Design the sampling needle of an autosampler for trace-ion analysis. Heights count from its tip.

- No metal may touch the sample, which may be acid or caustic. The line above has a 0.8 mm bore.
- It pierces septa with up to 30 N. A spring limits the push to 41 N on a solid cap.
- A steel hub holds it through a 2.6 mm bore. The bore opens at height 134.5 into a flat-bottomed 1/4-28 port, 5.5 mm across, where the line's fitting presses down. The joint there must seal and hold the needle.
- A steel sheath, 2.7 mm inside, supports it from 36 mm to the hub.
- As it meets a cap, a guide with a 2.7 mm bore steadies it just above, leaving 32.5 mm free up to the sheath.
- It must seal in a 60° conical seat that narrows from 2.6 to 0.8 mm, after passing an O-ring of 2.4 mm bore without cutting it.
- 1,200 a year.

Since metal is ruled out, the needle's stiffness has to come from its section. PPSU tube, 2.5 mm outside with a 0.8 mm bore, nearly fills the sheath and guide. Over 32.5 mm, held at one end and guided at the other, it buckles at about 85 N, twice what the spring can push. PPSU bears acid and caustic and costs less than PEEK.

The tip is 1.5 mm across. Its ring of 1.26 mm² sees 41 / 1.26 = 32.5 MPa, under half of what PPSU yields at. Above it a short land of 60° included angle, up to 1.9 mm, matches the seat and does the sealing. From there a slimmer cone, 15° to the axis, runs out to the full diameter and spreads septum and O-ring instead of cutting them. Land and cone are turned in a collet, which centres them on the tube's outside.

At the top a flange, 4.2 mm across and 0.5 mm thick, is the gasket that the fitting clamps. It can't pass the 2.6 mm bore and needn't: it is formed hot in a die first, and the needle then goes into its hub from the port, tip first.

CAD program (build123d, mm):

```python
"""Needle."""

import math
from build123d import *

VIAL_FLOOR = 45
Z_TRAVEL = 80
HOLDER_Z = (241, 259)
NEEDLE_D = 2.5
NEEDLE_BORE = 0.8
NEEDLE_TIP = VIAL_FLOOR + 3 + Z_TRAVEL
NEEDLE_FLANGE = (4.2, 0.5)
NEEDLE_POINT, NEEDLE_LAND, SEAT_CONE, NEEDLE_CONE = 1.5, 1.9, 30, 15  # across the tip and the end of its sealing land; half angles of land and cone
WAY = {"x": Vector(1, 0, 0), "y": Vector(0, 1, 0), "z": Vector(0, 0, 1)}


def outline(corners):
    """A sketch through corners (u, v), or (u, v, radius) where they are rounded."""
    points, runs = [Vector(*c[:2]) for c in corners], []
    for k, (corner, here) in enumerate(zip(corners, points)):
        back, on = (points[k - 1] - here).normalized(), (points[(k + 1) % len(points)] - here).normalized()
        r, half = (corner[2] if len(corner) > 2 else 0), math.radians(back.get_angle(on)) / 2
        runs.append([here + back * (r / math.tan(half)), here + (back + on).normalized() * (r / math.sin(half) - r),
            here + on * (r / math.tan(half))] if r else [here])
    edges = []
    for run, following in zip(runs, runs[1:] + runs[:1]):
        if len(run) == 3:
            edges.append(Edge.make_three_point_arc(*run))
        if (following[0] - run[-1]).length > 1e-6:
            edges.append(Edge.make_line(run[-1], following[0]))
    return Face(Wire(edges))


def discs(spots, d):
    return [Pos(*at) * Face(Wire.make_circle(d / 2)) for at in spots]


def plane(axis, level):
    """Sketch planes: across x it holds (y, z), across y (x, z), across z (x, y)."""
    return {"x": Plane.YZ.offset(level), "y": Plane.XZ.offset(-level), "z": Plane.XY.offset(level)}[axis]


def pad(axis, sketch, start, end, mode=Mode.ADD):
    """Extrudes a sketch, or several, along an axis."""
    faces = [plane(axis, start) * f for f in (sketch if isinstance(sketch, list) else [sketch])]
    extrude(faces, amount=abs(end - start), dir=WAY[axis] * math.copysign(1, end - start), mode=mode)


def cut(axis, sketch, start, end):
    pad(axis, sketch, start, end, Mode.SUBTRACT)


def holes(axis, spots, d, start, end):
    cut(axis, discs(spots, d), start, end)


def spun(profile):
    """A solid of revolution about z from corners (r, z)."""
    return Solid.revolve(Plane.XZ * outline(profile), 360, Axis.Z)


def slope(draft, run):
    return abs(run) * math.tan(math.radians(draft))


HUB_HEAD = (11, 10)
HUB_PORT = (5.5, 5, 6 + NEEDLE_FLANGE[1])  # core, depth of thread, depth
NEEDLE_LONG = HOLDER_Z[1] + HUB_HEAD[1] - HUB_PORT[2] - NEEDLE_TIP  # from its tip to the flange
LAND_HIGH = (NEEDLE_LAND - NEEDLE_POINT) / 2 / slope(SEAT_CONE, 1)
NEEDLE_TAPER = LAND_HIGH + (NEEDLE_D - NEEDLE_LAND) / 2 / slope(NEEDLE_CONE, 1)


def needle_tube(long):
    r, bore = NEEDLE_D / 2, NEEDLE_BORE / 2
    with BuildPart() as p:
        add(spun([(bore, 0), (NEEDLE_POINT / 2, 0), (NEEDLE_LAND / 2, LAND_HIGH), (r, NEEDLE_TAPER), (r, long), (bore, long)]))
    return p.part


# Its centred cone spreads septum and O-ring, and its tip bears 88 N; it is flanged hot, then goes into its hub from the port, tip first; here PPSU
top = NEEDLE_LONG + NEEDLE_FLANGE[1]
with BuildPart() as p:
    add(needle_tube(NEEDLE_LONG))
    pad("z", discs([(0, 0)], NEEDLE_FLANGE[0]), NEEDLE_LONG, top)
    holes("z", [(0, 0)], NEEDLE_BORE, NEEDLE_LONG, top)

result = p.part
```
